Please design the end wall that carries two busway clamps and the cover's hook on a plug-in switch unit. We build 3,000 a year, one wall in each, for indoor use.

Look at it from inside, with the datum at the middle of the lower edge, x to the right and y up.

- It closes the end of a folded box 234 wide outside and 143.5 high.
- The cover lands at y 143.5. Its side lips are 237 apart inside and reach down to y 131. Below them there is room for 280 of width.
- A clamp housing lies on the outer face, with M4 screws entering at x 0 and ±92, y 19. Tightened, each clamp pulls it towards the busway with 670 N at x ±120.
- The hook slides on two studs with 4 mm tails at x -24 and 4, y 121. Its spring post has a 3 mm tail at x -43, y 132. A pull on the cover lifts the hook with up to 230 N at x -14.

Clamp force and hook force both enter this wall, so it is a flat plate of 2 mm DC01, laser cut and powder coated with the welded box.

It is 240 mm wide up to y 124, which leaves a 3 mm ledge beyond each side of the box for the weld. Above that it narrows to 234 mm. At full width it would foul the cover's lips, which are only 237 mm apart; the step lies 7 mm below them.

The housing screws need more thread than the sheet offers: 2 mm holds under three turns of M4. The three 6 mm holes therefore centre the collars of weld nuts, 3.5 mm high, which give five turns. A collar enters its hole by only about 0.6 mm. If one hole takes a whole clamp's pull, the bearing stress is 670 / (6 x 0.6) = 186 MPa. DC01 carries that: this far from an edge, a hole bears more than the sheet's tensile strength, which is at least 270 MPa.

The stud holes are 4.3 mm and the post hole 3.3 mm. The extra 0.3 mm lets the tails enter after the coating has narrowed the holes.

CAD program (build123d, mm):

```python
"""Latch end wall. The rivet holes leave room for the powder coat."""

from build123d import *

SKIN, PLATE = 1.5, 2  # enclosure sheet; mechanism sheet
M4_COLLAR = 6
BOX_W = 234
END_W = 240
BACK, TOP = 25, 170
RIM = TOP - SKIN
NOTCH_Z = 149
LATCH_Y = 16
LATCH_Z = 146
LATCH_STUDS = (-8, 20)
LATCH_ANCHOR = (-27, 11)
CLAMP_Y = 92
HOUSING_SCREWS = [(y, 44) for y in (-CLAMP_Y, 0, CLAMP_Y)]
PLAY = 0.2
STUD_HOLE = 4.1
POST_HOLE = 3.1


def holes(places, d):
    with Locations(*places):
        Circle(d / 2, mode=Mode.SUBTRACT)


def end_wall(*patterns):
    """Inside up, about the middle of its lower edge; each pattern is (places, hole diameter)."""
    with BuildPart() as p:
        with BuildSketch():
            Rectangle(END_W, NOTCH_Z - BACK, align=(Align.CENTER, Align.MIN))
            Rectangle(BOX_W, RIM - BACK, align=(Align.CENTER, Align.MIN))
            for places, d in ((HOUSING_SCREWS, M4_COLLAR), *patterns):
                holes([(u, z - BACK) for u, z in places], d)
        extrude(amount=PLATE)
    return p.part


result = end_wall(([(u - LATCH_Y, LATCH_Z) for u in LATCH_STUDS], STUD_HOLE + PLAY),
                ([(LATCH_ANCHOR[0] - LATCH_Y, LATCH_Z + LATCH_ANCHOR[1])], POST_HOLE + PLAY))
```
